A sheet-metal housing over a 1 kW servomotor is open at its top and rear, and this piece closes both. The housing's wall is a U of 1.5 mm sheet, 317 mm wide outside, with outer corners of 9.5 mm radius at the front. From the rear lower edge of the deck that it stands on, the wall's top edge is 230.5 mm up and its front face 271 mm forward. Another cover ends 1 mm below that datum on the same rear face. Cool air enters through slots low in the housing's side, and the warm air has to leave. The joint to the wall shows and is painted white; 200 a year.

Top and rear meet at a straight edge, so one sheet with a single bend closes both and leaves no seam there. I laser-cut it from 1.5 mm DC01, the thickness of the wall it is welded to, and bend it with a 1.5 mm inside radius.

It lies on the wall's edges and is exactly as wide, 317 mm. The wall's two upper rear corners are square and would run 0.6 mm into the 1.5 mm radius inside a full-width bend, which would hold the lid off those edges. So the lid's blank is notched at each end of the bend, 2 mm in from the side and 0.5 mm past the radius both ways. The wall's corners stand free in the notches, and the weld fills them. Its front corners have the same 9.5 mm radius, so the weld can be ground flush before painting. The rear panel hangs to 1 mm above the deck's underside, which covers the deck's edge and leaves 2 mm to the cover below.

Warm air rises, so the outlet is high in the rear panel: eight upright slots of 7 x 60 mm, 30 mm apart, about 3,300 mm2 in all. In the rear panel they do not let falling dirt straight onto the motor, as slots in the top would.

The model, in FreeCAD:

```python
"""Box lid.

x points forward and z up; the deck's rear lower edge lies at x = -282, z = 522, and the middle of the lid's width at y = 5.
"""

import FreeCAD as App
import Part
from FreeCAD import Vector


def row(first, pitch, count):
    return [first + k * pitch for k in range(count)]


def both(middle, half):
    return (middle - half, middle + half)


KICK_X = (-282, 836)
DECK_Z, DECK_NEAR, DECK_FAR = (522, 534), -152, 162
BOX_X, BOX_Z, BOX_T, BOX_R = (KICK_X[0], -11), (DECK_Z[0] + 1, 754), 1.5, 8
VENT_SIZE = (7, 13)
BEND_NOTCH = 2  # in from each side, and from the sheet's inner faces past the bend's inside radius


def block(xs, ys, zs):
    """A box over the spans xs, ys and zs."""
    return Part.makeBox(xs[1] - xs[0], ys[1] - ys[0], zs[1] - zs[0], Vector(xs[0], ys[0], zs[0]))


def round_bend(shape, x, z, radius):
    """Rounds the edge along y at (x, z)."""
    edges = [e for e in shape.Edges if abs(e.CenterOfMass.x - x) < 1e-3 and abs(e.CenterOfMass.z - z) < 1e-3]
    return shape.makeFillet(radius, edges)


back = BOX_X[0] - BOX_T / 2
sides = (DECK_NEAR - BOX_T, DECK_FAR + BOX_T)

# Sheet bent along y, with inside radius BOX_T
outer = block((back - BOX_T / 2, BOX_X[1]), sides, BOX_Z)
front_corners = [e for e in outer.Edges if e.BoundBox.ZLength > 1 and abs(e.CenterOfMass.x - BOX_X[1]) < 1e-3]
outer = outer.makeFillet(BOX_R + BOX_T, front_corners)
outer = round_bend(outer, back - BOX_T / 2, BOX_Z[1], 2 * BOX_T)
inner = block((BOX_X[0], BOX_X[1] + 1), (sides[0] - 1, sides[1] + 1), (BOX_Z[0] - 1, BOX_Z[1] - BOX_T))
inner = round_bend(inner, BOX_X[0], BOX_Z[1] - BOX_T, BOX_T)
part = outer.cut(inner)

# outlet for warm air
for y in row(-99, 30, 8):
    vent = block(both(back, BOX_T), both(y, VENT_SIZE[0] / 2), (660, 720))
    vent = vent.makeFillet(2, [e for e in vent.Edges if e.BoundBox.XLength > 1])
    part = part.cut(vent)

# room for the wall's square corners; filled by the weld
for y in sides:
    part = part.cut(block((back - BOX_T, BOX_X[0] + BEND_NOTCH), both(y, BEND_NOTCH), (BOX_Z[1] - BOX_T - BEND_NOTCH, BOX_Z[1] + 1)))

result = part.removeSplitter()
Part.show(result)
```
